We need the push latch for the lid of a pool robot. All positions are from its pivot axis, which lies across the robot.

Two forks on the lid, bored 4.25 mm, stand 11 to 23 mm either side of the middle. Their flat tops, 2 mm below the axis and 11 to 32 mm behind it, can serve as the rest stop between the lid's screw bosses, 7.4 mm across, which stand on them 15 and 27 mm behind the axis. The lid's opening for the finger is 62 mm wide and runs from 5 to 30 mm ahead; the lid slopes 42° there. The catch is a deck edge 9.5 mm ahead and 39.9 mm below, 28 mm wide, and its underside rises forward by 0.28 per mm. A spring (8 mm outside, 6.6 inside, 22 free, 0.77 N/mm) hangs from a seat 21 mm behind and 16.5 above, round a 6 mm peg of the lid that reaches 6.25 mm down from the seat and can stop the latch at full swing.

The latch may swing 9°. It must open wherever it's pressed down, with under 10 N in the middle, hold 58 N of upward pull on the lid, and engage by itself on shutting. Chlorinated water, 40,000 a year.

Any downward press has to open it, so the whole 60 mm wide button lies ahead of the pivot. Acetal slides well on the deck. In the forks, which are acetal too, it slides less well, but there it only turns 9° under about 16 N. One moulding gives button, trunnions, hook and spring tail.

The hook reaches 3 mm under the catch. Its face follows the catch's slope, square to the line from the pivot, so a pull on the lid doesn't turn it. The shank is 20 mm wide and 3 thick: the pull runs from the catch to the pivot, so it passes the shank's middle by 3.7 mm at the hook and by 6.2 at the shank's top. There 58 N gives 58 x 6.2 / 30 = 12 MPa, about a fifth of acetal's yield stress. At 9° the tip moves 41 x sin 9° = 6.4 mm and is well clear. Below the tip a long ramp meets the deck's edge and swings the hook aside as the lid shuts.

The tail holds the spring at 16 mm, or 4.6 N. In the middle of the button that is about 6 N at first and 9 at full travel. Two pads on the tail rest on the forks' tops.

The part in FreeCAD (millimetres):

```python
"""Latch. Push button on two trunnions: a hook below, whose long ramp meets the deck as the lid is pushed shut, and a tail for the spring behind.
Drawn where it stands in the robot: x runs rearward from the front axle, z up from the pool floor, and the pivot axis lies at x = 12, z = 226."""

import math
import FreeCAD as App
import Part
from FreeCAD import Vector

WALL = 2.5  # covers
DRAFT = 0.01  # ribs, bosses and bores, as a slope
DECK_Z = 190
RIM_Z = DECK_Z - WALL
HINGE_PIN = 4
BLOCK_TOP = -2
LATCH = (12, 226)
LATCH_BLOCK_Y = 17
CATCH_X, CATCH_LAP, CATCH_SLOPE = 2.5, 3, 0.28  # the catch is square to the line from the pivot, so a pull doesn't open it
BUTTON = [(6.4, 1), (6, 30, 3), (-7, 26, 18), (-17, 9, 8)]
BUTTON_AT, BUTTON_SLOPE = (-6, 223), 42
SPRING_X, SPRING_Z, SPRING_PEG = LATCH[0] + 21, LATCH[1] + 0.5, 6.25
SIDES = (-1, 1)


def outline(points, height):
    """A closed level outline through (x, y), or (x, y, radius) where the corner is round."""
    corners = []
    for k, point in enumerate(points):
        here = Vector(point[0], point[1], height)
        if len(point) == 2:
            corners.append((here,))
            continue
        back, on = [(Vector(p[0], p[1], height) - here).normalize() for p in (points[k - 1], points[(k + 1) % len(points)])]
        radius, half = point[2], back.getAngle(on) / 2
        run = radius / math.tan(half)
        corners.append((here + back * run, here + (back + on).normalize() * (radius / math.sin(half) - radius), here + on * run))
    edges = []
    for corner, following in zip(corners, corners[1:] + corners[:1]):
        if len(corner) > 1:
            edges.append(Part.Arc(*corner).toShape())
        edges.append(Part.LineSegment(corner[-1], following[0]).toShape())
    return Part.Wire(edges)


def grown(points, by):
    """The same outline with every side moved outward."""
    way = math.copysign(1, sum(a[0] * b[1] - a[1] * b[0] for a, b in zip(points, points[1:] + points[:1])))
    moved = []
    for k, point in enumerate(points):
        here = Vector(point[0], point[1], 0)
        before, after = points[k - 1], points[(k + 1) % len(points)]
        into = (here - Vector(before[0], before[1], 0)).normalize()
        out = (Vector(after[0], after[1], 0) - here).normalize()
        there = here + Vector(into.y + out.y, -into.x - out.x, 0) * (way * by / (1 + into.dot(out)))
        moved.append((there.x, there.y))
    return moved


def both_sides(half):
    """A whole plan from its half at +y."""
    return half + [(p[0], -p[1], *p[2:]) for p in half[::-1]]


def oblong(u0, u1, v0, v1):
    return [(u0, v0), (u1, v0), (u1, v1), (u0, v1)]


def blend(first, start, last, end):
    """A solid with straight walls between two side profiles (x, z), at y = start and y = end."""
    wires = [Part.makePolygon([Vector(u, y, v) for u, v in points + points[:1]]) for points, y in ((first, start), (last, end))]
    return Part.makeLoft(wires, True, True)


def prism(points, start, end):
    """A side profile drawn from one y to another; it narrows on the way by the slope of its draft."""
    return blend(points, start, grown(points, -DRAFT * abs(end - start)), end)


def peg(at, d, start, end):
    """A round boss of diameter d at its start."""
    length = end - start
    return Part.makeCone(d / 2, d / 2 - DRAFT * length, length, Vector(at[0], start, at[1]), Vector(0, 1, 0))


def paired(*solids):
    """The solids and their mirror images on the other side."""
    return [*solids, *(solid.mirror(Vector(0, 0, 0), Vector(0, 1, 0)) for solid in solids)]


def rib(profile, half):
    """A side profile (x, z) drawn to both sides of y = 0, for a mould that parts there."""
    return [prism(profile, 0, way * half) for way in SIDES]


def catch_z(x):
    """The underside of the deck's catch, which falls toward its edge."""
    return RIM_Z - CATCH_SLOPE * (x - CATCH_X + CATCH_LAP + 2)


x, z = LATCH
slope = App.Placement(Vector(BUTTON_AT[0], 0, BUTTON_AT[1]), App.Rotation(Vector(0, 1, 0), -BUTTON_SLOPE))
front, rear, tip, end = CATCH_X + 0.7, CATCH_X + 3.7, CATCH_X - CATCH_LAP, RIM_Z - 11
hook = [(front, z + 4), (front, catch_z(front) - 0.2), (tip, catch_z(tip) - 0.2), (tip, catch_z(tip) - 1.2), (CATCH_X + 5.4, end), (CATCH_X + 7.2, end + 1.6), (rear, end + 6.5),
        (rear, z - 4), (rear + 1.5, z - 2.6), (x + 2, z - 2.6), (x + 3, z + BLOCK_TOP - 0.1), (SPRING_X + 5, z + BLOCK_TOP - 0.1), (SPRING_X + 5, SPRING_Z + 0.02), (x + 3.4, SPRING_Z + 0.02),
        (x + 1.6, z + 2.4), (x - 1.6, z + 2.4), (x - 3, z + 1.2), (rear, z + 2), (rear, z + 6.5)]

plates = paired(blend(oblong(-22, 22, -2.6, 0.8), 0, oblong(-22, 22, -2.2, -0.2), 33))
left, right = [plate.transformed(slope.toMatrix()) for plate in plates]
button = Part.Face(outline(both_sides(BUTTON), 195)).extrude(Vector(0, 0, 50))
latch = left.fuse(right).removeSplitter().common(button)
latch = latch.multiFuse(rib(hook, 10)).removeSplitter()
latch = latch.multiFuse(paired(
    peg(LATCH, HINGE_PIN + 0.1, 9, LATCH_BLOCK_Y + 5.5),
    prism(oblong(SPRING_X - 1.9, SPRING_X + 1.9, z + BLOCK_TOP - 0.05, SPRING_Z), 9, LATCH_BLOCK_Y + 3))).removeSplitter()
latch = latch.multiFuse(rib(oblong(SPRING_X - 1.8, SPRING_X + 1.8, SPRING_Z - 1, SPRING_Z + SPRING_PEG), 2.4)).removeSplitter()

result = latch
Part.show(result)
```
